Inside a small carburettor this part opens and shuts the air. y runs along its axis from the middle of the throat, and z up the throat toward the air inlet, in mm.

The body has a 10 bore, open at +y, with its floor at y −7.5; a 6.5 throat crosses it. A fixed guide pin, 1.9 in diameter, enters at y 5.5, leaning 50° from +z toward +x, and ends 4 from the axis. A fuel tube of 1.94 comes through the floor and ends at y 1.6. A coil spring, 6.5 outside, stands on the floor round it.

A fuel sleeve screws into this part from +y on an M3.5 × 0.35 thread and seals with a 2.5 × 1 O-ring in a 4 bore. While the throttle shuts, it must move about 0.9 toward −y to cover the jet.

The lever's hub, 6.5 bore, is locked at y 12 by an M2.5 set screw, which at full throttle leans 5° from +z toward +x. The servo turns 90° and can push 0.37 N m against the stops. Methanol fuel, salt spray; 3,000 yearly.

Turning and sliding together can come from one slanted groove on the guide pin. The rotor is 9.97 in diameter with a 6.5 cross hole, which shuts after 81°. The groove is 2.1 wide and slants 8.7°, which moves the rotor about 0.94 over 85°.

It is one straight cut, so its floor, 2.28 from the axis, rises toward the pin's tip at both ends and stops the travel at about 85°, inside the servo's 90°. No separate stops are needed.

I take stainless 303, which stands the fuel, and salt spray too if it is oiled after a run. The rotor is turned along its axis; cross hole, groove and flat follow. At the inner end a 7 mm recess seats the spring, and a 2.8 hole passes the fuel tube. At the outer end a 6.47 stub takes the hub. A flat 3 wide, 2.9 from the axis, gives the set screw a positive seat. The fuel sleeve's seal bore runs down the middle of the stub, and its thread lies further in.

The model, in CadQuery:

```python
"""Throttle rotor. Along y, as it lies in the body at full throttle."""

import cadquery as cq

PLAY = 0.03
LEAD_IN = 0.25
VALVE_SCREW = 3.5
GLAND_D = 4
THROAT_D = 6.5
ROTOR_D = 10
GUIDE_Y = 5.5
GUIDE_LEAN = 50
THROTTLE_SWING = 85
THROTTLE_LEAD = 4
GROOVE_W, GROOVE_SLANT, GROOVE_FLOOR = 2.1, 8.7, 2.28  # a straight cut whose floor stops the guide screw
ROTOR_NOSE, ROTOR_SHOULDER, STUB_D, STUB_END, STUB_GLAND = -5.2, 9.6, 6.5, 15.6, 9
STUB_FLAT, STUB_FLAT_W = 2.9, 3  # under the lever's set screw
SPRING_SEAT = -3.8
SPRING_SEAT_D = 7
NOZZLE_HOLE = 2.8
GRUB_Y = 12
GRUB_ANGLE = 5


def turned(profile):
    """A shape turned about y from (diameter, y) points, closed along the axis."""
    points = [(0, profile[0][1]), *[(d / 2, y) for d, y in profile], (0, profile[-1][1])]
    return cq.Workplane("XY").polyline(points).close().revolve(360, (0, 0, 0), (0, 1, 0))


ROTOR_PROFILE = [(ROTOR_D - 0.6, ROTOR_NOSE), (ROTOR_D - PLAY, ROTOR_NOSE + 0.3), (ROTOR_D - PLAY, ROTOR_SHOULDER),
                 (STUB_D - PLAY, ROTOR_SHOULDER), (STUB_D - PLAY, STUB_END - 0.2), (STUB_D - 0.4, STUB_END)]

# The last step is a chamfer that lets an O-ring into the bore.
BORE_PROFILE = [(SPRING_SEAT_D, ROTOR_NOSE), (SPRING_SEAT_D, SPRING_SEAT), (NOZZLE_HOLE, SPRING_SEAT),
                (NOZZLE_HOLE, 0), (VALVE_SCREW, 0), (VALVE_SCREW, STUB_GLAND), (GLAND_D, STUB_GLAND),
                (GLAND_D, STUB_END - LEAD_IN), (GLAND_D + 2 * LEAD_IN, STUB_END)]

throat = cq.Workplane("XY").circle(THROAT_D / 2).extrude(ROTOR_D, both=True)

groove = (
    cq.Workplane("XY", origin=(0, 0, GROOVE_FLOOR))
    .box(2 * ROTOR_D, GROOVE_W, ROTOR_D, centered=(True, True, False))
    .rotate((0, 0, 0), (0, 0, 1), GROOVE_SLANT)
    .rotate((0, 0, 0), (0, 1, 0), GUIDE_LEAN + THROTTLE_SWING / 2)
    .translate((0, GUIDE_Y + THROTTLE_LEAD * THROTTLE_SWING / 720, 0))
)

lever_flat = (
    cq.Workplane("XY", origin=(0, GRUB_Y, STUB_FLAT))
    .box(STUB_D, STUB_FLAT_W, STUB_D, centered=(True, True, False))
    .rotate((0, 0, 0), (0, 1, 0), GRUB_ANGLE)
)

rotor = turned(ROTOR_PROFILE).cut(throat).cut(turned(BORE_PROFILE)).cut(groove).cut(lever_flat)

result = rotor
```
